Job: hold a sealed ball bearing, 25 × 47 × 12, on a thin side plate of a wheelchair's track drive. Four per chair, eight a year.

Measure from the plate's inner face. The plate is 5 thick, with a 36 mm bore and four 5.5 mm holes on a 57 mm circle. The bearing lies inside, from 2 to 14 mm off the plate, because shaft and pulley meet its inner ring there. A 30 mm collar or spacer on the shaft passes out through the plate. In one of its two places the housing sits in a hollow pulley: 77 mm across, with its floor 15 mm off the plate. In the other, on the jack shaft, it sits inside the track's loop: the teeth of the taut upper run pass 34.5 mm above the shaft's axis, and a slide strip lies 35 mm below it.

The bearing carries up to 4.5 kN across the shaft at peak torque. Expect dust and grit.

A 5 mm plate is too narrow a seat for a 12 mm bearing, so the housing gives it full width. It is round throughout and therefore turned, from 6061 bar: 66 across and standing 14 off the plate, which leaves 5.5 mm round it in the pulley and 1 mm to the floor. On the jack shaft it clears the track's teeth by 1.5 mm and the slide strip by 2 mm, so it shouldn't grow.

A 35.95 mm pilot, as long as the plate is thick, centres it and carries the 4.5 kN, so the screws only clamp and resist tipping. The seat is bored 0.02 under 47 for a light press. A shoulder of 41 mm bore stops the outer ring 2 mm from the plate; behind it the bore narrows to 31, which clears the collar and keeps out most grit.

Four M5 threads run right through on the 57 circle. They leave 2.5 mm of wall to the bearing seat. The screws come from outside the plate, so nothing stands up in the pulley.

The model, in CadQuery:

```python
"""Bearing housing."""

import cadquery as cq

HOUSING_GRIP = 0.02
SIDE_T = 5
TRACK_BEARING, BEARING_SHOULDER_D = (25, 47, 12), 41  # 6005, 6.5 kN at rest; the jack shaft's takes 4.5 kN at peak torque
HOUSING_D, HOUSING_L, HOUSING_PILOT, HOUSING_CIRCLE = 66, 14, 36, 57
COLLAR_D = 30


def half_section(*corners):
    """What is revolved about z: corners as (diameter, z)."""
    return cq.Workplane("XZ").polyline([(d / 2, z) for d, z in corners]).close()


def bearing_housing(d, length, pilot, circle, end, *bore):
    """Its face z = 0 lies against a side plate, with the pilot in the plate's bore; bore is its section under the bearing."""
    od, pilot = TRACK_BEARING[1] - HOUSING_GRIP, pilot - 0.05
    return (
        half_section((bore[-1][0], end), (pilot - 1, end), (pilot, end + 0.5), (pilot, 0), (d - 1, 0), (d, 0.5), (d, length - 0.5), (d - 1, length),
                     (od + 1, length), (od, length - 0.5), *bore)
        .revolve(360, (0, 0), (0, 1))
        .copyWorkplane(cq.Workplane("XY", origin=(0, 0, length)))
        .polarArray(circle / 2, 0, 360, 4)
        .hole(5, length)  # M5
    )


def make_bearing_housing():
    od = TRACK_BEARING[1] - HOUSING_GRIP
    floor = HOUSING_L - TRACK_BEARING[2]
    return bearing_housing(HOUSING_D, HOUSING_L, HOUSING_PILOT, HOUSING_CIRCLE, -SIDE_T, (od, floor), (BEARING_SHOULDER_D, floor), (BEARING_SHOULDER_D, floor - 0.5), (COLLAR_D + 1, floor - 0.5))


result = make_bearing_housing()
```
